The controller has to know when one of 20 carousel places is at the station, and which place is number one. Two optical forks are fixed on opposite sides of the carousel axis. Their beams run vertically at radii of 42.5 mm (every place) and 37 mm (home only). The second fork's throat ends at radius 46.5 mm, and both have a 5 mm gap.

Your part hangs under a hub flange 62 mm across, round a 28 mm shank. Two 4 mm dowels in that flange, at 25 mm and 21 mm on opposite sides of the axis, also locate the tube seats. M3 threads are available on a 50 mm circle, 15° off the line at right angles to the dowels. With place number one at the station, that line runs through both forks. Seen from above with the 25 mm dowel at the top, the second fork is then on the left, and the threads lie anticlockwise of the line. The seats lie on a radius of 125 mm and must stop within 1 mm of true. Speed is 30°/s. We need 200 a year.

A stop within 1 mm at a radius of 125 mm means the signal must be narrow. A 0.5 mm slot at the 42.5 mm beam spans 0.7°, which is 0.7 mm each way at the seats.

I cut a 90 mm disc from 0.5 mm stainless 304 by laser. Twenty slots run in from the edge to radius 40, under the first beam only. One goes on to radius 34 and so also opens the 37 mm beam: that is home. The slots are too narrow to pierce inside the sheet, so they are open at the rim and the cut starts there. The edge, at radius 45, clears the second fork's throat by 1.5 mm.

The unequal dowel spacing lets the disc go on in only one angular position per face, and ties the slots to the seats. Two M3 screws hold it, and the 29 mm bore clears the shank.

CAD program (CadQuery, mm):

```python
"""Code disc. A slot passes the beam over 0.7 degrees, 0.7 mm each way at the seats."""

import cadquery as cq

CLEAR = {3: 3.4, 4: 4.5, 5: 5.5, 6: 6.6}  # ISO 273 medium

PLACES = 20
HUB_D = 28
HUB_PCD = 50
HUB_DOWEL_YS = (25, -21)
CODE_R = 45
CODE_T = 0.5
CODE_SLOT = 0.5

slots = cq.Workplane("XY").polarArray(CODE_R, 0, 360, PLACES).rect(10, CODE_SLOT).extrude(CODE_T)
# the home slot is deeper
home_slot = cq.Workplane("XY").center(-CODE_R, 0).rect(22, CODE_SLOT).extrude(CODE_T)

result = (
    cq.Workplane("XY")
    .circle(CODE_R)
    .circle(HUB_D / 2 + 0.5)
    .extrude(CODE_T)
    .cut(slots)
    .cut(home_slot)
    .faces(">Z")
    .workplane(origin=(0, 0, 0))
    .pushPoints([(0, y) for y in HUB_DOWEL_YS])
    .hole(4.1)
    .faces(">Z")
    .workplane(origin=(0, 0, 0))
    .polarArray(HUB_PCD / 2, 15, 360, 2)
    .hole(CLEAR[3])
)
```
